- The part lines up a flooded motor's stator with its two shaft bushes, and sets the rotor's end play.
- Datum: inlet-side face of the plastic motor base, z toward the propeller.
- Base: 8.3 mm bore, with a recess 11.9 mm across and 1.5 mm deep at z 0. A fairing with a 9.6 mm hole is screwed on over it.
- Stator: 8 mm bore, from z 8 to 25.5, 0.06 N m rated and 0.08 peak.
- Bushes: one pressed into each end, 4.5 mm outside, 4.25 mm deep, with a flange 7.5 x 0.75 mm.
- Rotor: its two stops stand at z -1.9 and 26.9. Wanted end play: 0.2 to 0.4 mm.
- Thrust: 7.5 N, 4,000 rpm.
- Sea water, which also lubricates the bushes.
- Needed: 100 a year.

Stator and bushes must share one axis, and the base is too coarse to give it. This tube is therefore turned from stainless 316, with the bush seats, the stator's pilot and the flange cut in one chucking.

Length follows from the end play. The stops are 28.8 mm apart; less two bush flanges of 0.75 and 0.3 of play, that leaves 27 mm. The second end is faced to that within 0.05 mm.

The 4.5 mm bore runs straight through, with 0.3 mm lead-ins for pressing. The pilot is 7.96 mm, which gives adhesive 0.04 mm on the diameter in the stator, and leaves a 1.7 mm wall. The flange, 11.5 x 1.5 mm, fills the base's recess and is trapped under the fairing, so thrust doesn't rest on the bond alone. A 9 mm spigot stands 1 mm ahead of the flange, inside the fairing's hole.

The part in CadQuery (millimetres):

```python
"""Bearing tube. Carries both bushes and the stator, and its length sets the rotor's end play. It is bonded into the base, with its flange under the fairing. The datum, the base's inlet-side face, lies at z = 12 here"""

import cadquery as cq

HUB_Z = 12
BEARING_TOP = 38
PILOT_D = 7.96
TUBE_FLANGE = (11.5, 1.5)
SPIGOT_D = 9
SPIGOT_Z = 11
BUSH_D = 4.5


def turned(*points):
    """A profile of (radius, z), revolved about z."""
    return cq.Workplane("XZ").polyline(points).close().revolve(360, (0, 0), (0, 1))


STATOR_PILOT = [(PILOT_D / 2 - 0.2, BEARING_TOP), (PILOT_D / 2, BEARING_TOP - 0.5), *[(d / 2, HUB_Z + TUBE_FLANGE[1]) for d in (PILOT_D, TUBE_FLANGE[0])]]
CONE_SPIGOT = [(SPIGOT_D / 2 - 0.3, SPIGOT_Z), (SPIGOT_D / 2, SPIGOT_Z + 0.3), *[(d / 2, HUB_Z) for d in (SPIGOT_D, TUBE_FLANGE[0])]]
BUSH_LEAD = 0.3

r = BUSH_D / 2
result = turned(*CONE_SPIGOT, *STATOR_PILOT[::-1], (r + BUSH_LEAD, BEARING_TOP), (r, BEARING_TOP - BUSH_LEAD), (r, SPIGOT_Z + BUSH_LEAD), (r + BUSH_LEAD, SPIGOT_Z))
```
